Three keys near a robot's tool flange let an operator guide the arm by hand. This part frames them, holds the silicone keypad down on its circuit board and makes it seal.

Datum: the centre of the board's front, x along it, z outward. The board lies in a round-ended recess, 54.6 × 22.6 mm, whose edge is at z = 5.4. The keypad is 35 × 15 mm. Its rim is 4.6 mm high, with a 0.6 mm sealing bead on top. Its keys are Ø8 at x = −11, 0 and 11, and end at z = 7.4. M2.5 threads are in the metal behind the board at x = ±21. Expect gloves, knocks and hosing down, IP67. 1,000 a year.

The roof's underside is at z = 4.6, level with the keypad's rim, so the 0.6 mm bead is pressed flat and seals. The roof is 1.8 mm thick. That puts the face at z = 6.4, so the keys stand 1 mm out of it and can be felt through a glove.

PC-ABS is moulded, because one shot gives the walls, ribs and bosses. The walls are 1.5 mm thick with 1° of draft. Four half-round ribs stand 0.2 mm from the keypad's long sides and keep its keys central across their 8.6 mm holes. Bosses of Ø5.2 at x = ±21 carry the screws' force straight to the board and not through the roof. Outside it is 54 × 22 mm with round ends, and the upper edge is rounded 0.8 mm for the hand.

The part in CadQuery (millimetres):

```python
"""Button bezel."""

import cadquery as cq

CLEAR = {2.5: 2.9, 3: 3.4, 4: 4.5, 5: 5.5, 6: 6.6, 8: 9, 10: 11, 12: 13.5, 16: 18}
BEZEL = (54, 22)
BEZEL_H = 6.4
BUTTON_PITCH = 11
BUTTON_D = 8
BEZEL_SCREWS = 42
BEZEL_ROOT_R, BEZEL_BOSS_D, BEZEL_RIBS = 0.8, 5.2, (16, 18.4)


def discs(points, d, z):
    return cq.Workplane("XY", origin=(0, 0, z)).pushPoints(points).circle(d / 2)


BEZEL_HOLES = [(side * BEZEL_SCREWS / 2, 0) for side in (-1, 1)]
BUTTONS = [(k * BUTTON_PITCH, 0) for k in (-1, 0, 1)]


def bezel_outside():
    return (
        cq.Workplane("XY")
        .slot2D(*BEZEL)
        .extrude(BEZEL_H, taper=1)
        .faces(">Z")
        .edges()
        .fillet(0.8)
        .cut(discs(BUTTONS, BUTTON_D + 0.6, BEZEL_H).extrude(-1.8))
        .cut(discs(BEZEL_HOLES, CLEAR[2.5], 0).extrude(BEZEL_H, taper=-1))
    )


def bezel_inside():
    room = (
        cq.Sketch()
        .slot(BEZEL[0] - BEZEL[1], BEZEL[1] - 3)
        .rarray(*BEZEL_RIBS, 2, 2)  # four ribs locate the keypad
        .circle(1.5, mode="s")
        .reset()
        .clean()
        .vertices(cq.selectors.BoxSelector((-BUTTON_PITCH, -BEZEL[1], -1), (BUTTON_PITCH, BEZEL[1], 1)))
        .fillet(1)
        .reset()
    )
    return (
        cq.Workplane("XY")
        .placeSketch(room)
        .extrude(BEZEL_H - 1.8, taper=1)
        .cut(discs(BEZEL_HOLES, BEZEL_BOSS_D, 0).extrude(BEZEL_H, taper=-1))
        .faces(">Z")
        .edges()
        .fillet(BEZEL_ROOT_R)
    )


result = bezel_outside().cut(bezel_inside())
```
